In a stair-climbing truck's greased gearbox, this shaft takes power from a first gear and passes it to a second at 400 rpm, with 4.75 N m rated and 7.5 N m peak. From the inner face of the left 6000 bearing (10 x 26 x 8 mm), the driven gear of 77 teeth, module 1.25, shifted by −0.3 module, lies from 1.4 to 13.4 mm at a centre distance of 56.25 mm, and the stage ratio is 77:13; the first gear, 12 mm bore with a 4 mm key, lies from 35.4 to 45.4 mm, and the right 6000 bearing starts at 47.4 mm. Yearly need: 300.

A 13-tooth pinion of module 1.25, shifted by +0.3 to suit its gear, has a root diameter of only 13.9 mm. Bored for a 10 mm shaft it would keep under 2 mm of wall before any keyway, so I cut the teeth on the shaft itself.

At peak the teeth carry 7.5 / 0.0081 = 920 N. Over 12 × 1.25 mm, with a form factor near 3, that is about 185 MPa. 16MnCr5, hobbed and case-hardened, gives the hard flanks and tough core for it.

The pinion is 13 mm wide and overlaps its gear by 0.5 mm on each side. The shaft beside it is 13 and 13.5 mm, just below the tooth roots, so the hob runs out freely.

The 13.5 mm part can't also be the first gear's shoulder: its chamfer would leave a flat only out to 12.76 mm, while the gear's 0.5 mm bore chamfer opens to 13 mm, so the flats would miss each other by 0.12 mm all round and the gear would stop on the chamfers. The last 5 mm before the gear are therefore a 16 mm collar, which with a 0.5 mm chamfer gives 1 mm of flat all round, but for the gear's keyway, and leaves 16.5 mm for the run-out of a 60 mm hob, which needs 8 mm. That gear's seat is ground to 12.02 mm for a press fit, with a keyseat 2.5 mm deep. The bearing journals are ground to 10.005 mm.

The part in CadQuery (millimetres):

```python
"""Fast pinion shaft, along Z, which points right. The left bearing's inner face, the brief's datum, lies at z = -70.4."""

import math
import cadquery as cq

LEAD = 0.5  # lead-in chamfer of bores and shaft ends
MIDDLE = (1.25, 13)
SHIFT, BACKLASH = 0.3, 0.08  # in modules
JOINT_X = -70
GASKET_FITTED = 0.4
BLOCK_FLOOR_X = -23
SLOW_GEAR_X = -69
FAST_GEAR_X, FAST_GEAR_W, FAST_BORE, FAST_KEY, FAST_PINION_W = -35, 10, 12, (4, 4, 10), 13
KEY_DEPTH = {4: (2.5, 1.8), 6: (3.5, 2.8), 8: (4, 3.3)}  # DIN 6885: in the shaft, in the hub
GEAR_PRESS = {FAST_BORE: 0.02}
JOURNAL_UP = 0.005
FAST_COLLAR = (16, 5)  # diameter, length; the first gear's shoulder, wider than its bore chamfer
LID_X = JOINT_X - GASKET_FITTED


def polar(r, angle):
    return r * math.cos(math.radians(angle)), r * math.sin(math.radians(angle))


def tip_d(module, teeth, shift):
    return module * (teeth + 2 + 2 * shift)


FAST_SHAFT = (LID_X - 8, (10 + JOURNAL_UP, LID_X), (13, SLOW_GEAR_X - 0.5), (tip_d(*MIDDLE, SHIFT), SLOW_GEAR_X - 0.5 + FAST_PINION_W),
              (13.5, FAST_GEAR_X - FAST_COLLAR[1]), (FAST_COLLAR[0], FAST_GEAR_X), (FAST_BORE + GEAR_PRESS[FAST_BORE], BLOCK_FLOOR_X), (10 + JOURNAL_UP, BLOCK_FLOOR_X + 8))
FAST_KEY_X = FAST_GEAR_X + FAST_GEAR_W / 2 + 0.5


def stepped(steps, lead=LEAD):
    """The (radius, z) line of a stepped shaft, its standing corners chamfered."""
    z, line = steps[0], []
    radii = [None, *(d / 2 for d, _ in steps[1:]), None]
    for k, (d, end) in enumerate(steps[1:], 1):
        a, b = (lead if other is None else max(0, min(lead, (d / 2 - other) / 2)) for other in (radii[k - 1], radii[k + 1]))
        a, b = (min(c, (end - z) * 0.4) for c in (a, b))
        line += [(d / 2 - a, z)] * bool(a) + [(d / 2, z + a), (d / 2, end - b)] + [(d / 2 - b, end)] * bool(b)
        z = end
    return line


def keyseat(key, shaft_d, at):
    """A DIN 6885 seat in a shaft along Z, on its +X side."""
    floor = shaft_d / 2 - KEY_DEPTH[key[0]][0]
    return cq.Workplane("YZ", origin=(floor, 0, at)).slot2D(key[2], key[0], 90).extrude(key[1])


def tooth_gaps(module, count, shift, start, end):
    """The gaps of a 20 degree involute gear with a tooth on +X; the tips stand a little over the blank."""
    pitch, pressure = module * count / 2, math.radians(20)
    base, root, tip = pitch * math.cos(pressure), pitch + module * (shift - 1.25), pitch + module * (shift + 1.05)

    def involute(a):
        return math.tan(a) - a

    def half(r):
        return math.degrees((math.pi / 2 + 2 * shift * math.tan(pressure) - BACKLASH) / count
                            + involute(pressure) - involute(math.acos(min(base / r, 1))))

    def at(point, side, k):
        return polar(point[0], 360 * k / count + side * point[1])

    foot = max(base, root + 0.3 * module)
    low, mid, top = [(r, half(r)) for r in (foot, (foot + tip) / 2, tip)]
    heel = (root, half(foot) + math.degrees(0.2 * module / root))

    gaps = (
        cq.Workplane("XY", origin=(0, 0, start))
        .circle(tip_d(module, count, shift) / 2 + module)
        .moveTo(*at(heel, -1, 0))
    )
    for k in range(count):
        gaps = (
            gaps.lineTo(*at(low, -1, k))
            .threePointArc(at(mid, -1, k), at(top, -1, k))
            .lineTo(*at(top, 1, k))
            .threePointArc(at(mid, 1, k), at(low, 1, k))
            .lineTo(*at(heel, 1, k))
        )
        if k < count - 1:
            gaps = gaps.lineTo(*at(heel, -1, k + 1))
    return gaps.close().extrude(end - start)


def make_pinion_shaft(steps, stage, pinion, key):
    return (
        cq.Workplane("XZ")
        .polyline([(0, steps[0]), *stepped(steps), (0, steps[-1][1])])
        .close()
        .revolve(360, (0, 0, 0), (0, 1, 0))
        .cut(tooth_gaps(*stage, SHIFT, *pinion))
        .cut(keyseat(*key))
    )


FAST_PINION = (FAST_SHAFT, MIDDLE, (FAST_SHAFT[2][1], FAST_SHAFT[3][1]), (FAST_KEY, FAST_BORE, FAST_KEY_X))

result = make_pinion_shaft(*FAST_PINION)
```
